A robot's upper arm consists of two flat side plates. This part hangs them on the twist drive. Datum: the twist axis, z up, y to the rear, z = 0 at the shoulder.

Interfaces:
- Drive output facing down at z = −107: 38 mm across, 18 mm recess, six M4 on a 27 mm circle, dowel hole at y = −13.5. A 5 mm stop pin is wanted at y = −21.8.
- Side plates with inner faces at x = ±19; 6.6 mm holes at y = ±26, z = −117. They also have 3.1 mm holes for 3 mm dowels at y = ±17; only the plate at +x is located by them.
- Four 1.8 mm leads with 11 mm plugs come down the axis and leave to the rear. A clamp with two M2.5 screws at (±8, 20) holds them from below.

Room: z = −110 to −125; above that, only inside a fixed ring's 42 mm bore, save for the stop pin, which runs in a track of the ring. Peak loads: 30 N m about the axis, 40 N m across it. Ten a year.

Torque comes in through a round face and has to leave through two side faces, so a solid block suits best. It is milled from 6061, 38 mm wide, 64 mm long and 12 mm thick, with its top 1 mm below the fixed link.

A 37 mm boss with a pilot centres it on the drive. The M4 heads are sunk, so nothing stands out below. The stop pin and a dowel have press holes on the same side.

Each side has two M6 threads, 12 mm deep and 52 mm apart. A moment of 40 N m in the plates' plane loads them with 40 / 0.052 = 770 N, shared by both plates. Two dowel holes on the +x side set the first plate's angle; more on the other side would over-constrain the pair.

The leads come through a 14 mm bore, over a grommet in a recess 3 mm deep, and run to the rear in a groove of 8 × 2.4 mm. Two M2.5 threads beside the groove take the clamp.

The part in OpenSCAD (millimetres):

```openscad
// Twist flange.

$fn = 96;
eps = 0.01;

J3_FACE = -107;
MEDIUM_FLANGE = 38;
MEDIUM_OUTPUT_CIRCLE = 27;
MEDIUM_STOP_R = 21.8;
MODULE_SCREWS = 6;
LINK_FACE = 4;
OUTPUT_PILOT = 18;
DOWEL_D = 3;
DOWEL_L = 8;
STOP_D = 5;
OUTPUT_GRIP = 9.5;
OUTPUT_PILOT_L = 2;
HUB_BORE = 14;  // passes the harness's plugs, 11 wide at most, one after the other
GROMMET_ROOM = 18;
ARM_GAP = 38;
FLANGE_T = 12;
FLANGE_SCREW_Y = 26;
FLANGE_THREAD = 12;
FLANGE_Z = J3_FACE - LINK_FACE;
FLANGE_DOWEL_Y = 17;  // two dowels locate the side plate at +x; the other plate takes its place from that one, by two pins that join them further down the arm
FLANGE_GROOVE = [8, 2.4];  // the leads leave the twist axis over a grommet, and by the groove
FLANGE_RECESS = 3;
LEAD_CLAMP_SCREWS = [[-8, 20], [8, 20]];
M2_5_PITCH = 0.45;
M6_PITCH = 1;
M4_CLEARANCE = 4.5;
M4_COUNTERBORE = 7.5;
SMALL_THREAD = 7;  // depth of a blind M2.5
FIT = 0.03;
LEAD_IN = 0.4;
PRESS = 0.02;

half = FLANGE_SCREW_Y + 6;
bottom = FLANGE_Z - FLANGE_T;
side_z = FLANGE_Z - FLANGE_T / 2;

// A hole along +z, from a face at z = 0.
module hole(d, depth) {
    translate([0, 0, -eps])
        cylinder(d = d, h = depth + eps);
}

// Blind threads, drilled three pitches deeper.
module tapped(d, pitch, depth) {
    hole(d, depth);
    hole(d - pitch, depth + 3 * pitch);
}

module counterbored(seat, depth) {
    hole(M4_COUNTERBORE, seat);
    hole(M4_CLEARANCE, depth + eps);
}

module plate() {
    translate([0, 0, bottom])
        linear_extrude(FLANGE_T)
            offset(r = 2) offset(delta = -2)
                square([ARM_GAP, 2 * half], center = true);
}

// The boss and pilot with which a link sits on a module's output.
// The pilot has a lead-in at its end.
module output_hub() {
    boss_r = (MEDIUM_FLANGE - 1) / 2;
    pilot_r = (OUTPUT_PILOT - FIT) / 2;
    translate([0, 0, J3_FACE])
        rotate_extrude()
            polygon([
                [0, -LINK_FACE - eps],
                [boss_r, -LINK_FACE - eps],
                [boss_r, 0],
                [pilot_r, 0],
                [pilot_r, OUTPUT_PILOT_L - LEAD_IN],
                [pilot_r - LEAD_IN, OUTPUT_PILOT_L],
                [0, OUTPUT_PILOT_L]
            ]);
}

module output_holes() {
    top = LINK_FACE + FLANGE_T;
    for (k = [0 : MODULE_SCREWS - 1])
        rotate([0, 0, k * 360 / MODULE_SCREWS])
            translate([MEDIUM_OUTPUT_CIRCLE / 2, 0, bottom])
                counterbored(top - OUTPUT_GRIP, top);
    translate([0, 0, bottom])
        hole(HUB_BORE, top + OUTPUT_PILOT_L + eps);
    translate([0, -MEDIUM_OUTPUT_CIRCLE / 2, J3_FACE])
        rotate([180, 0, 0])
            hole(DOWEL_D - PRESS, DOWEL_L / 2);
}

difference() {
    union() {
        plate();
        output_hub();
    }
    output_holes();
    translate([0, -MEDIUM_STOP_R, bottom])
        hole(STOP_D - PRESS, FLANGE_T + eps);
    translate([-FLANGE_GROOVE[0] / 2, 0, bottom - eps])
        cube([FLANGE_GROOVE[0], half + eps, FLANGE_GROOVE[1] + eps]);
    translate([0, 0, bottom])
        hole(GROMMET_ROOM, FLANGE_RECESS);
    for (p = LEAD_CLAMP_SCREWS)
        translate([p[0], p[1], bottom])
            tapped(2.5, M2_5_PITCH, SMALL_THREAD);
    for (side = [-1, 1], y = [-FLANGE_SCREW_Y, FLANGE_SCREW_Y])
        translate([side * ARM_GAP / 2, y, side_z])
            rotate([0, -90 * side, 0])
                tapped(6, M6_PITCH, FLANGE_THREAD);
    for (y = [-FLANGE_DOWEL_Y, FLANGE_DOWEL_Y])
        translate([ARM_GAP / 2, y, side_z])
            rotate([0, -90, 0])
                hole(DOWEL_D - PRESS, DOWEL_L / 2);
}
```
